Explosion-proof motors must carry their approval data for life, even when the body is wiped with solvent every day. This plate bears that text.

- It lies on a flat side of the motor's body, 3 mm below the edge of the mounting flange. Nothing may stand higher than that edge.
- Two grooved pins hold it, 2.5 mm thick and 68 mm apart along the body, with round heads 4.4 across and 1.5 high.
- A rating plate ends 6 mm beyond one of the pins.
- Across the body there is 20 mm from the pins' line to the near edge of the flat.
- 1,200 a year.

Height decides the sheet. The pin heads take 1.5 of the 3 mm, so a 1 mm plate leaves 0.5 mm below the flange's edge.

I cut it by laser from 5052-H32 aluminium, which doesn't rust and takes a marking. A stamping tool isn't worth having for a rectangle with two holes at this volume.

The plate is 78 by 32 mm. Its ends lie 5 mm beyond the pins, which leaves 1 mm to the rating plate and 3.5 mm of metal outside each hole. The holes are 3 mm: the pins pass with room for error in their pitch, and the heads still cover them. Corners are rounded to 1 mm so that they don't catch a cloth.

A blank plate wouldn't do its job, and daily solvent can take printed ink off. So the approval text is engraved about 0.1 mm deep with a marking laser before the plate is fitted, which leaves 0.9 mm of metal under it. It keeps to the middle 60 mm of the plate's length, clear of the pin heads. The wording is taken from the motor's certificate, so the model shows the plate without it.

The model, in CadQuery:

```python
"""Approval plate."""

import cadquery as cq

PLATE_SHEET, PLATE_CORNER = 1, 1
APPROVAL_PLATE = (78, 32, -24, -140)
RIVET_PITCH = 68


def flat_plate(length, width, thickness, holes=()):
    plate = cq.Workplane("XY").rect(length, width).extrude(thickness).edges("|Z").fillet(PLATE_CORNER)
    if holes:
        plate = plate.cut(cq.Workplane("XY").pushPoints(holes).circle(RIVET_HOLE / 2).extrude(thickness))
    return plate


RIVET_HOLE, PLATE_HOLES = 3, [(side * RIVET_PITCH / 2, 0) for side in (-1, 1)]

result = flat_plate(*APPROVAL_PLATE[:2], PLATE_SHEET, PLATE_HOLES)  # the certificate's text is then engraved 0.1 deep in the top face
```
